The elbow frame of an air-powered jib has a post that the boom pulls outward. A member is needed to tie the post's top back to the elbow.

Datum: the elbow's axis (x = 0) and the top face of its steel block (z = 0).
- The block's top is flat, 50 mm wide, and runs from x = −28 to 75.
- The post is 50 mm square steel tube. Its back face is at x = 233 and its top at z = 170.
- The boom's pivot is on the post's far side at z = 144. It pulls outward with up to 6.3 kN.
- An 8 mm air hose comes from beside the elbow and goes on over the post's top. It needs shelter on the way; its grommets fit 16 mm holes.

200 a year, painted against damp.

Tying the post back near z = 144 keeps it from bending, and the same piece can shelter the hose. A hollow section does both. I use 50 × 4 mm square tube in S355, as wide as the block and the post, so the sides lie flush. On the block the welds run along flat faces; at the post the tube's side walls meet its rounded corners, of 8 mm radius, and flare welds fill the gap there.

At 32.5° the foot, sawn level, covers 93 mm of the block's top from its back edge. The upper end, sawn upright, meets the post between z = 107 and 166, right behind the pivot. The pull along the tube is 6.3 / cos 32.5° = 7.5 kN, only 12 MPa at a hose hole.

The hose enters through a 16 mm hole in one side, 85 mm along, and leaves through the top face at 235 mm. Both holes also vent the tube during welding.

The part in OpenSCAD (millimetres):

```openscad
// Diagonal, drawn lying along x from the middle of its foot.
//
// In the frame that point sits at x = 18.5, z = 0 on the elbow's block (the knuckle),
// and the tube rises from there at 32.5 degrees.

$fn = 96;
eps = 0.01;

FRAME = [50, 4];
KNUCKLE_BACK = 28;
POST_X = 258;
DIAGONAL_SLOPE = 32.5;
DIAGONAL_ENTRY = 85;  // hose holes
DIAGONAL_EXIT = 235;
POST_BACK = POST_X - FRAME[0] / 2;
DIAGONAL_X = FRAME[0] / 2 / sin(DIAGONAL_SLOPE) - KNUCKLE_BACK;  // where its middle meets the knuckle
DIAGONAL_L = (POST_BACK - DIAGONAL_X) / cos(DIAGONAL_SLOPE);
SMALL_GROMMET = [16, 12, 21];

module rounded_square(size, r) {
    offset(r = r) square(size - 2 * r, center = true);
}

// Square hollow section along x, its ends sawn at these angles about y.
module hollow_bar(section, x0, x1, start = 0, end = 0) {
    side = section[0];
    wall = section[1];
    h = side / 2 + eps;
    intersection() {
        translate([x0 - side, 0, 0])
            rotate([90, 0, 90])
                linear_extrude(x1 - x0 + 2 * side)
                    difference() {
                        rounded_square(side, 2 * wall);
                        rounded_square(side - 2 * wall, wall);
                    }
        // side view between the saw cuts
        rotate([90, 0, 0])
            linear_extrude(2 * h, center = true)
                polygon([
                    [x0 - h * tan(start), -h],
                    [x1 - h * tan(end), -h],
                    [x1 + h * tan(end), h],
                    [x0 + h * tan(start), h]
                ]);
    }
}

side = FRAME[0];
wall = FRAME[1];

module grommet_hole() {
    translate([0, 0, -2 * wall])
        cylinder(h = 2 * wall + eps, d = SMALL_GROMMET[0]);
}

difference() {
    hollow_bar(FRAME, 0, DIAGONAL_L, DIAGONAL_SLOPE - 90, DIAGONAL_SLOPE);
    translate([DIAGONAL_ENTRY, side / 2, 0]) rotate([-90, 0, 0]) grommet_hole();
    translate([DIAGONAL_EXIT, 0, side / 2]) grommet_hole();
}
```
